In the van, a drone's folded propeller blades must not swing or knock against its arm. The arm is a 40 mm round tube, whose axis is the datum. The two blades lie along it, side by side, 83 mm from the axis; where they are to be held they form a bundle about 80 mm wide and 10 mm thick, and near the tips each blade is only 24 mm wide and under 3 mm thick. The piece is put on by hand, must let the blades out without force, and comes off before flight. Keep within 150 mm of the axis, so that the folded drone still fits its space. It gets wet, and must not mark the blades. 1,200 a year.

Soft foam can grip the tube and cushion the blades in one piece. I laser-cut it from 15 mm sheet, which needs no tool.

The tube's hole is 39 mm, 1 mm under size, so the foam holds by its own squeeze. A 2 mm slit from the hole to the edge lets the plate spring off sideways. Four notches round the hole help it to open.

The blades lie in a window of 38.5 x 93 mm. That is longer than the bundle and leaves room to turn the plate on the tube until the window's sides steady the blades. To free them, a 4 mm slit leads out of the window, curved about the tube's axis at 83 to 87 mm. With the plate slid along to the thin tips and turned, the tips leave through it. Corners are rounded by 4 mm, and the farthest is about 141 mm from the axis.

CAD program (FreeCAD, mm):

```python
"""Blade holder."""

import FreeCAD as App
import Part
from FreeCAD import Vector

TUBE_D = 40
HOLDER = [(-52, -36), (115, -36), (115, 84), (55, 84), (-34, 38), (-54, 2)]
HOLDER_SLOT = ((65.5, -22), (104, 71))
HOLDER_T, HOLDER_GRIP, HOLDER_THROAT, HOLDER_NOTCH = 15, 1, 2, (7, 50)
HOLDER_GATE = (83, 87)


def span(x0, x1, y0, y1):
    """A block of the holder's thickness between its sides."""
    return Part.makeBox(x1 - x0, y1 - y0, HOLDER_T, Vector(x0, y0, 0))


(x0, y0), (x1, y1) = HOLDER_SLOT
outline = Part.makePolygon([Vector(x, y, 0) for x, y in HOLDER + HOLDER[:1]])
holder = Part.Face(outline).extrude(Vector(0, 0, HOLDER_T))
holder = holder.cut(span(x0, x1, y0, y1))
corners = [e for e in holder.Edges if abs(e.CenterOfMass.z - HOLDER_T / 2) < 1e-6]
holder = holder.makeFillet(4, corners)

holder = holder.cut(Part.makeCylinder((TUBE_D - HOLDER_GRIP) / 2, HOLDER_T))
width, length = HOLDER_NOTCH
notch = span(-width / 2, width / 2, -length / 2, length / 2)
for turn in (0, 90):
    holder = holder.cut(notch.rotated(Vector(0, 0, 0), Vector(0, 0, 1), turn))
holder = holder.cut(span(-2 * TUBE_D, 0, -HOLDER_THROAT / 2, HOLDER_THROAT / 2))

# the gate
gate = Part.makeCylinder(HOLDER_GATE[1], HOLDER_T)
gate = gate.cut(Part.makeCylinder(HOLDER_GATE[0], HOLDER_T))
gate = gate.common(span(0, x1, 2 * y0, 0))

result = holder.cut(gate).removeSplitter()
Part.show(result)
```
